This is the driven wheel of a compound gear in a servo train. It passes its torque to a steel pinion on the same axis. Heights are from the flat top of the housing below.

- A fixed boss, 3.1 mm across and 1.85 mm high, stands on the axis.
- The driving pinion is 6.6 mm away: 10 teeth, module 0.3, 25° pressure angle, profile shift +0.45, with teeth from −0.1 to 1.65 mm.
- Another gear turns above the mesh, so the teeth must stay below 1.7 mm.
- The steel pinion has a knurled spigot, 3.01 mm across, from 1.90 to 4.20 mm; its own teeth begin above that.
- 44 mN·m at stall, about 1,270 rpm, reversing constantly. Backlash should be 0.02 mm.
- Greased; low mass matters.
- 10,000 a year.

Twice 6.6 mm over module 0.3 makes 44 teeth in all, so this wheel has 34, with the shift of −0.45 that the pinion asks for. The tooth force is 44 / 5.1 = 8.6 N, or nearly 10 N before mesh losses. On 1.05 mm of width that is about 80 MPa at the roots. 7075-T6 carries it at a third of steel's weight. The wheel is turned, hobbed and hard anodised against wear, and the teeth are cut thinner by the 0.025 mm that the coating adds. The bore is plugged during anodising: a coating there would close it by 0.025 mm too, and raise the knurl's interference from 0.01 to 0.035 mm.

The teeth lie low and the spigot high, so a 5.6 mm hub rises to 3.95 mm above the wheel's underside. Its 3.0 mm bore grips the knurl over about 1.9 mm, below a lead-in. From below, a recess 3.6 mm wide and 1.75 mm deep lets the wheel sit down over the fixed boss with 0.25 mm clear all round.

The model, in FreeCAD:

```python
"""Second wheel.

Z = 0 is its underside, 0.25 mm above the flat top of the housing.
OUTER_BOSS_TOP, WHEEL_2_Z and PINION_2_Z count from a level 20.05 mm below that top.
"""

import FreeCAD as App
import Part
from FreeCAD import Vector
from math import acos, cos, degrees, pi, radians, sin, tan

LEAD_IN = 0.3
OUTER_BOSS_TOP = 21.9


class Gear:
    def __init__(self, module, teeth, shift, topping=0.0, backlash=0.01, angle=20):
        self.module = module
        self.teeth = teeth
        self.shift = shift
        self.topping = topping  # taken off the tip diameter, to leave a land on small pinions
        self.backlash = backlash  # taken off each tooth's thickness
        self.angle = angle

    @property
    def pitch_d(self):
        return self.module * self.teeth

    @property
    def tip_d(self):
        return self.module * (self.teeth + 2 + 2 * self.shift) - self.topping

    @property
    def root_d(self):
        return self.module * (self.teeth - 2.5 + 2 * self.shift)


def mesh(module, pinion, wheel, shift, topping=0.0, angle=20, coat=0.0, backlash=0.02):
    """A pair that runs with this backlash once the wheel's teeth have grown by coat."""
    small = Gear(module, pinion, shift, topping, angle=angle)
    return small, Gear(module, wheel, -shift, backlash=backlash - small.backlash + coat, angle=angle)


ANODISED = 0.025  # what hard anodising adds to an aluminium tooth's thickness
WHEEL_2 = mesh(0.3, 10, 34, 0.45, topping=0.08, angle=25, coat=ANODISED)[1]
END_PLAY = 0.05
BREAK = 0.1
FLARE = 30
WHEEL_HUB_D, WHEEL_RECESS_D = 5.6, 3.6
WHEEL_2_Z, WHEEL_2_W, WHEEL_2_BORE, WHEEL_2_H = 20.3, 1.05, 3.0, 3.95
PINION_2_Z = OUTER_BOSS_TOP + END_PLAY
WHEEL_2_RECESS = (WHEEL_RECESS_D, PINION_2_Z + BREAK - WHEEL_2_Z)


def polar(radius, angle):
    return Vector(radius * cos(angle), radius * sin(angle), 0)


def tooth_outline(gear):
    """Involute teeth with rounded roots, the first on +X."""
    base = gear.pitch_d / 2 * cos(radians(gear.angle))
    root, tip = gear.root_d / 2, gear.tip_d / 2
    foot = root + gear.module / 4
    thickness = gear.module * (pi / 2 + 2 * gear.shift * tan(radians(gear.angle))) - gear.backlash

    def involute(radius):
        return tan(acos(base / radius)) - acos(base / radius)

    def half(radius):
        return thickness / gear.pitch_d + involute(gear.pitch_d / 2) - involute(radius)

    step = 2 * pi / gear.teeth
    middle = (foot + tip) / 2
    tooth = [
        Part.Arc(polar(foot, -half(foot)), polar(middle, -half(middle)), polar(tip, -half(tip))).toShape(),
        Part.Arc(polar(tip, -half(tip)), polar(tip, 0), polar(tip, half(tip))).toShape(),
        Part.Arc(polar(tip, half(tip)), polar(middle, half(middle)), polar(foot, half(foot))).toShape(),
        Part.Arc(polar(foot, half(foot)), polar(root, step / 2), polar(foot, step - half(foot))).toShape(),
    ]
    edges = [
        edge.rotated(Vector(0, 0, 0), Vector(0, 0, 1), degrees(k * step))
        for k in range(gear.teeth)
        for edge in tooth
    ]
    return Part.Face(Part.Wire(edges))


def mouth_d(d, lead_in=LEAD_IN, angle=FLARE):
    return d + 2 * lead_in * tan(radians(angle))


def seat(d, mouth, floor, lead_in=LEAD_IN, angle=45):
    """A blind seat with a lead-in at its mouth."""
    r, way = d / 2, 1 if floor > mouth else -1
    axis = Vector(0, 0, way)
    flare = Part.makeCone(mouth_d(d, lead_in, angle) / 2, r, lead_in, Vector(0, 0, mouth), axis)
    hole = Part.makeCylinder(r, abs(floor - mouth) - lead_in, Vector(0, 0, mouth + way * lead_in), axis)
    return flare.fuse(hole)


gear = WHEEL_2
width = WHEEL_2_W
height = WHEEL_2_H
bore_d = WHEEL_2_BORE
recess = WHEEL_2_RECESS

wheel = Part.makeCylinder(WHEEL_HUB_D / 2, height)
wheel = wheel.makeChamfer(2 * BREAK, [e for e in wheel.Edges if e.CenterOfMass.z > height - 0.001])
wheel = wheel.fuse(tooth_outline(gear).extrude(Vector(0, 0, width))).removeSplitter()
wheel = wheel.cut(seat(bore_d, height, 0, angle=FLARE))
wheel = wheel.cut(seat(recess[0], 0, recess[1], angle=FLARE))

result = wheel.removeSplitter()
Part.show(result)
```
